On the left thigh of a toy dinosaur there is a recess that needs a glassy panel with four upright stripes. The panel also hides the screw that holds the leg.

Recess corners (x forward of the rear axle, z above the floor, car form): (27.4, 42.9), (35, 40.1), (58.5, 44), (59.7, 56.4), (37.1, 62.7), (29, 60.5), each rounded by 1 mm. It is 5.2 mm deep from the thigh's face. Its sides lean in by 1°, and the edge of its floor has a 0.6 mm radius. The screw's head lies just below the floor.

The panel goes in last, from outside, and may stand up to 1.5 mm proud. No drive load passes through it, only handling. One per toy, 200,000 toys a year.

Clear blue ABS, injection moulded and cemented into the recess. It follows the recess with 0.1 to 0.4 mm of gap on each side, which leaves room for cement, and stands 0.9 mm proud with a 0.6 mm bevel.

A solid block 6 mm thick would sink and cool slowly, so it is a shallow cup with a 1.3 mm face. Four ribs 1 mm thick inside give the stripes. Outside, a groove 0.6 mm deep runs along each; its deepest part lies over the rib, where the material is thickest.

A 0.45 mm lead-in round the inner rim guides the panel in and clears the radius at the recess's floor.

The lowest corner is cut off flat. The moulding gate sits there, and its stub stays clear of the recess wall.

The part in build123d (millimetres):

```python
"""Left thigh lens.

Drawn lying: x forward from the rear axle, y up from the floor, z from the toy's middle to its right.
So the left panel's outside faces -z; the recess's floor is at z = -46 and the thigh's face at z = -51.2.
"""

import math
from functools import cache
from build123d import *

DRAFT = 1.0
RIB_DRAFT = 0.6
CORNER_R, ROOT_R = 0.7, 0.4  # inside corners between walls; at the root of a rib or boss
LENS_SEAT = 46.0
THIGH_FACE = 51.2


def tan(degrees):
    return math.tan(math.radians(degrees))


def soft(points, r):
    """The same corners, rounded by r where they name no radius of their own."""
    return [p if len(p) > 2 else (*p, r) for p in points]


def shrunk(points, inset):
    """Corners (x, y, radius) of the polygon that lies inset inside the given one."""
    at = [Vector(p[0], p[1]) for p in points]
    hand = math.copysign(1, sum(a.cross(b).Z for a, b in zip(at, at[1:] + at[:1])))
    out = []
    for k, p in enumerate(at):
        u, v = (p - at[k - 1]).normalized(), (at[(k + 1) % len(at)] - p).normalized()
        q = p + Vector(-u.Y - v.Y, u.X + v.X) * (hand * inset / (1 + u.dot(v)))
        r = points[k][2] if len(points[k]) > 2 else 0
        out.append((q.X, q.Y, r and max(r - inset * math.copysign(1, hand * u.cross(v).Z), 0.2)))
    return out


def outline(points, z=0.0, inset=0.0):
    """Sketch of a polygon with rounded corners (x, y, radius), at height z."""
    corners = shrunk(points, inset)
    at, ends = [Vector(x, y, z) for x, y, _ in corners], []
    for k, p in enumerate(at):
        back, on = at[k - 1] - p, at[(k + 1) % len(at)] - p
        reach = min(corners[k][2] / tan(back.get_angle(on) / 2), 0.48 * back.length, 0.48 * on.length)
        ends.append((p + back.normalized() * reach, p + on.normalized() * reach, -back))
    edges = []
    for k, (a, b, way) in enumerate(ends):
        if corners[k][2]:
            edges.append(Edge.make_tangent_arc(a, way, b))
        edges.append(Edge.make_line(b, ends[(k + 1) % len(at)][0]))
    return Face(Wire(edges))


def lofted(sections, ruled=True):
    return Solid.make_loft([s.outer_wire() for s in sections], ruled)


def pad(points, z0, z1, draft=DRAFT, inset=0.0, edge=0.0):
    """A drafted prism that narrows from z0 to z1, where its edge may be bevelled."""
    lean, up = abs(z1 - z0) * tan(draft), math.copysign(1, z1 - z0)
    rings = [(z0, 0), (z1 - up * edge, lean), (z1, lean + edge)] if edge else [(z0, 0), (z1, lean)]
    return lofted([outline(points, z, inset + more) for z, more in rings])


def edges_at(shape, z):
    """Its edges that lie level at that height."""
    return [e for e in shape.edges() if all(abs((e @ t).Z - z) < 1e-4 for t in (0, 0.4, 1))]


def pocket(points, z0, z1, draft=DRAFT, inset=0.0, r=CORNER_R):
    """A drafted room from its mouth z0 to its floor z1, with all its inside corners rounded."""
    least = r + 0.1 + abs(z1 - z0) * tan(draft)
    room = pad([(x, y, max(own, least)) for x, y, own in shrunk(points, inset)], z0, z1, draft)
    return room.fillet(r, edges_at(room, z1))


def rib(x0, x1, y0, y1, z0, z1, draft=RIB_DRAFT, r=ROOT_R):
    """A rib along y that stands on a wall's face at z0, with rounded roots, and narrows to x0 and x1 at z1."""
    sunk, lean = z0 - math.copysign(0.3, z1 - z0), abs(z1 - z0) * tan(draft)
    flanks = [[(x + way * (lean + 2.2 * r), sunk), (x + way * (lean + 2.2 * r), z0), (x + way * lean, z0, r), (x, z1)] for x, way in ((x0, -1), (x1, 1))]
    return across(flanks[0] + flanks[1][::-1], y0, y1)


def across(points, y0, y1):
    """A side profile (x, z), drawn out from y0 to y1."""
    return Solid.extrude(Plane.XZ * outline(points, -y0), (0, y1 - y0, 0))


THIGH_LENS = soft([(27.4, 42.9), (35, 40.1), (58.5, 44), (59.7, 56.4), (37.1, 62.7), (29, 60.5)], 1.0)
LENS_RIBS = [37.1, 42.8, 48.4, 54.0]
LENS_FLAT = [(33.1, 40.8, 3), (39.2, 40.8, 3)]  # its lowest corner is cut off, so that the gate stands clear of the recess
LENS_LEAD = 0.45  # a lead-in round its rim


@cache
def make_right_thigh_lens():
    ceiling = THIGH_FACE - 0.4
    ribs = [rib(x - 0.5, x + 0.5, 35, 65, ceiling, LENS_SEAT + 1, 2) for x in LENS_RIBS]
    plan, widest = [THIGH_LENS[0], *LENS_FLAT, *THIGH_LENS[2:]], LENS_SEAT + 0.02 + LENS_LEAD
    with BuildPart() as part:
        add([pad(plan, widest, THIGH_FACE + 0.9, 2, 0.2, 0.6), pad(plan, widest, widest - LENS_LEAD, 45, 0.2)])
        add(pocket(plan, LENS_SEAT, ceiling, 2, 1.35) - ribs, mode=Mode.SUBTRACT)
        add([across([(x - 1.6, THIGH_FACE + 1), (x - 0.3, THIGH_FACE + 0.3), (x + 0.4, THIGH_FACE + 0.3), (x + 0.5, THIGH_FACE + 1)], 35, 65) for x in LENS_RIBS], mode=Mode.SUBTRACT)
    return part.part


piece = make_right_thigh_lens()

with BuildPart() as part:
    add(piece)
    mirror(about=Plane.XY, mode=Mode.REPLACE)

result = part.part
```
